Hold a small loudspeaker down in the belly of a toy. The speaker is 29 mm across and weighs 6 g. It lies face down on a flat seat, z 0, in a round recess 29.3 mm across, whose wall ends at z 1.5 and keeps it from sliding. Its rim is 1.6 mm high, and its magnet, 16 mm across, ends at z 5.0.

Two screw bosses, 5.4 mm across, stand beside it, 19.5 mm either side of the speaker's centre, with their tops at z 1.8. They take 2.6 mm screws. A gearbox that swings above the speaker comes down to z 7.7.

The speaker must not buzz or leave its seat when the toy is dropped from 1.38 m. Nothing may press on the rim's edge or the cone. Dry, indoors, 150,000 a year.

The magnet is the only strong place to press on, so the part is a bridge from boss to boss that bears on it. The magnet reaches 5.0 - 1.8 = 3.2 mm above the bosses. A crown at just that height would touch the magnet without squeezing it: a magnet or a moulding 0.1 mm short would leave a gap of 0.1 mm, and the speaker could buzz. So the crown stands 0.5 mm higher, 3.7 mm above the bosses, and a 1 mm pad of soft foam is stuck under its middle, which the magnet presses to half its thickness. With a part 0.1 mm short, the pad is still pressed by 0.4 mm. The crown's top lies at z 7.1, 0.6 mm below the gearbox.

The pad is 14 x 7 mm, so it lies wholly on the magnet and keeps off the cone. I choose microcellular polyurethane foam, which stays springy when it is pressed for long. Squeezed flat in a drop, it would let the speaker rise by less than 0.5 mm, and the wall of the recess is 1.5 mm high.

The feet are 2 mm thick with 2.9 mm holes. The arch starts 14.8 mm from the centre, 0.3 mm outside the speaker's rim, so it touches neither rim nor cone. It climbs on sloping legs to a crown 1.6 mm thick.

I mould it in ABS, 7 mm wide and 45.4 mm long. It has no hooks or undercuts, so a plain two-part mould makes it. It is symmetrical and fits either way round. Whether it keeps the speaker from buzzing with the pad, and holds in the drop, remains to be tested.

The part in build123d (millimetres):

```python
"""Speaker strap. Here z 0 is the underside of its feet, 1.8 above the speaker's seat.
SPEAKER_Z and STRAP_Z are heights of the seat and the bosses in the toy; only their difference shapes the part."""

from build123d import *

RIB = 1.6
CLEAR = 2.9
FLOOR = 2
SPEAKER_Z = -31.5
SPEAKER_H = 5
STRAP_X = 19.5
PAD_ROOM = 0.5  # between magnet and crown, for a 1 mm foam pad pressed to half its thickness


def rod(at, z0, z1, d):
    return Solid.make_cylinder(d / 2, abs(z1 - z0), Plane((*at, min(z0, z1))))


def polygon(points, z=0.0):
    return Face(Wire.make_polygon([(*p, z) for p in points]))


def prism(face, z0, z1):
    return Solid.extrude(Pos(0, 0, z0) * face, (0, 0, z1 - z0))


STRAP_Z = SPEAKER_Z + 1.8
STRAP_RISE = SPEAKER_Z + SPEAKER_H + PAD_ROOM - STRAP_Z


def strap_arch(width):
    """The room under the strap, which bears on the speaker's magnet through the pad."""
    return Rot(90, 0, 0) * prism(polygon([(14.8, -1), (14.8, 0), (11.3, STRAP_RISE), (-11.3, STRAP_RISE), (-14.8, 0), (-14.8, -1)]), -width, width)


side = [(STRAP_X + 3.2, 0), (STRAP_X + 3.2, FLOOR), (15.5, FLOOR), (12, STRAP_RISE + RIB)]
with BuildPart() as part:
    with BuildSketch(Plane.XZ):
        Polygon(*side, *((-x, z) for x, z in side[::-1]), align=None)
    extrude(amount=3.5, both=True)
    add([strap_arch(5), *(rod((s * STRAP_X, 0), -1, 3, CLEAR) for s in (1, -1))], mode=Mode.SUBTRACT)

result = part.part
```
